Needed: the bottom of the welded chassis inside a trainer's arm unit. Datum is the swivel axis, y toward the crank end.

Two side cheeks stand 65.6 mm apart, and their lower edges run from y = -282 to 208. A swivel housing, 41.2 mm across, passes through at the origin; a patient leaning on the unit loads it with 2.9 kN in the floor's plane. A clamp screw presses up at (0, 67) with 2 kN, or at (0, -67) when the unit is turned round.

A lock solenoid with an M14 × 1 nose, 7 mm long, stands at (2.5, 42), and a sensor M8 × 1 at (-9, 60). The column's head lies 3.7 mm below the floor. From below, a fitter must get at two M6 cap screws at (±12, -258) and two M5 at (±6.5, -142), all higher up, and an M4 screw at (0, -273) that holds the tail cap. Indoor use, 150 a year.

Everything here is a hole in a flat plate, so it is laser-cut from 4.76 mm S235, tapped, welded between the cheeks along its whole length and zinc-plated with the chassis.

The swivel housing gets a 41.4 mm hole and is welded in. Beside it 24 mm of plate remains, which carries 2.9 kN at about 25 MPa. The clamp's 2 kN bends the floor between the cheeks. These are 3.04 mm thick and bend more easily than the floor, so its edges count as free to tilt. On a strip 50 mm long, of which the solenoid's hole leaves 43 mm, that is about 200 MPa; S235 yields at 235 MPa, so the floor holds, with little to spare.

Solenoid and sensor screw straight into the plate. The solenoid's nose then stands 2.2 mm out below, inside the 3.7 mm gap, and gets nearly five turns of fine thread. For the hidden screws there are two slots, 12 mm wide and 36 long, so heads and driver pass through. The plate is too long for the edge-finishing drum, so its edges are brushed by hand to R0.3.

The model, in CadQuery:

```python
"""Chassis floor. The swivel axis is at x = 0, y = 458; z = 0 is the underside."""

import cadquery as cq

COVER_T = 1.21
CHASSIS_T = 3.04
PLATE_T = 4.76
CLEAR = {3: 3.4, 4: 4.5, 5: 5.5, 6: 6.6, 8: 9}
PIN_D = 8
PIVOT_Y = 458
SWIVEL_D = 41.2
SOLENOID_THREAD = 14
PROBE_D = 8
CATCH_D = 15
CATCH_SPARE = 1
CATCH_OFFSET = (CATCH_D - PIN_D) / 2 - CATCH_SPARE  # the lock pin stands this far off the middle of its 15 mm hole in the column's head, so it stays over the hole until the sensor beside it has switched off
SWIVEL_PIN_Y = 500
SWIVEL_PROBE_AT = (-9, 518)
SWIVEL_PIN_AT = (CATCH_OFFSET, SWIVEL_PIN_Y)
ARM_X = 47
STANDOFF_L = 13
CHASSIS_X = ARM_X - COVER_T - STANDOFF_L + CHASSIS_T
CHASSIS_IN = CHASSIS_X - CHASSIS_T
CHASSIS_Y = (176, 666)
BAR_Y = 200
BAR_BOLT_X = 12
TAIL_SCREW_Y = 185
POST_Y = 316

result = (
    cq.Workplane("XY")
    .moveTo(0, sum(CHASSIS_Y) / 2)
    .rect(2 * CHASSIS_IN, CHASSIS_Y[1] - CHASSIS_Y[0])
    .moveTo(0, PIVOT_Y)
    .circle(SWIVEL_D / 2 + 0.1)
    .moveTo(0, TAIL_SCREW_Y)
    .circle(CLEAR[4] / 2)
    .pushPoints([(0, BAR_Y), (0, POST_Y)])
    .slot2D(2 * BAR_BOLT_X + 12, 12)  # driver slots
    .moveTo(*SWIVEL_PIN_AT)
    .circle(SOLENOID_THREAD / 2)
    .moveTo(*SWIVEL_PROBE_AT)
    .circle(PROBE_D / 2)
    .extrude(PLATE_T)
)
```
